Two brackets turn a rover's lid and front wall into one lifting cover. Each also holds a cord that stops the cover when it is open. Four are needed a year.

The datum is the knee, the line where the two panels' inner faces meet at 127°:
- Both panels are 8 mm thick.
- The lid's slot is 12.2 x 6.2 mm, centred 11 mm up the lid from the knee.
- The front wall's slot is the same size, centred 21 mm below the knee.
- A deck lies 28 mm below the knee. From that level down, the bracket must stay within 16 mm of the front wall.
- Up the lid, 100 mm is free.
- A 3 mm cord is looped through the bracket. If someone pushes the open cover with 20 N at its edge, one cord may take the whole 45 N.

The bracket holds an angle and takes a cord, and both loads lie in its own plane. A flat piece of 6 mm plywood suits that, laser-cut and glued into the slots.

It runs 50 mm up the lid and 33 mm down the front wall, so the glued edges reach past the tabs. Each tab is 12 mm wide and 8 mm long, and ends flush with the panel's outer face.

The free edge runs straight between two 10 mm toes. At deck level it is about 13 mm from the front wall, inside the 16 mm allowed.

The cord's hole is 6 mm, with 6 mm of wood between it and the free edge. To tear out, the cord must shear two faces of 6 x 6 mm: 45 / 72 = 0.6 MPa, which plywood carries easily.

CAD program (CadQuery, mm):

```python
"""Gusset. Joins lid and front wall into one hood; its origin is the knee between them."""

import math
import cadquery as cq


def sin(degrees):
    return math.sin(math.radians(degrees))


def cos(degrees):
    return math.cos(math.radians(degrees))


def polar(radius, angle):
    return radius * cos(angle), radius * sin(angle)


PLY = 8  # thickness of lid and front wall; the tabs' length follows
THIN_PLY = 6
SLOPE = 37
GUSSET_TAB = 12
GUSSET_LID_TAB = 11
GUSSET_FRONT_TAB = 21
GUSSET_LID_LEG, GUSSET_FRONT_LEG, GUSSET_TOE = 50, 33, 10
GUSSET_TIP = cq.Vector(polar(GUSSET_LID_LEG, 180 - SLOPE))
GUSSET_EDGE = (GUSSET_TIP + cq.Vector(polar(GUSSET_TOE, 270 - SLOPE)), cq.Vector(-GUSSET_TOE, -GUSSET_FRONT_LEG))  # the free one
GUSSET_OUT = cq.Vector(0, 0, 1).cross((GUSSET_EDGE[0] - GUSSET_EDGE[1]).normalized())
CORD_EYE_D = 6
CORD_LAND = 6
CORD_LOOP = (GUSSET_EDGE[0] + GUSSET_EDGE[1]) * 0.5 - GUSSET_OUT * (CORD_LAND / 2)

front_tab = (
    cq.Workplane("XY")
    .center(0, -GUSSET_FRONT_TAB)
    .rect(2 * PLY, GUSSET_TAB)
    .extrude(THIN_PLY)
)
lid_tab = (
    cq.Workplane("XY")
    .center(-GUSSET_LID_TAB, PLY / 2 - 1)
    .rect(GUSSET_TAB, PLY + 2)
    .extrude(THIN_PLY)
    .rotate((0, 0, 0), (0, 0, 1), -SLOPE)
)

eye = CORD_LOOP - GUSSET_OUT * ((CORD_LAND + CORD_EYE_D) / 2)
cord_eye = cq.Workplane("XY").center(eye.x, eye.y).circle(CORD_EYE_D / 2).extrude(THIN_PLY)

outline = [(0, 0)] + [(p.x, p.y) for p in (GUSSET_TIP, *GUSSET_EDGE)] + [(0, -GUSSET_FRONT_LEG)]
gusset = (
    cq.Workplane("XY")
    .polyline(outline)
    .close()
    .extrude(THIN_PLY)
    .union(front_tab)
    .union(lid_tab)
    .cut(cord_eye)
)

result = gusset
```
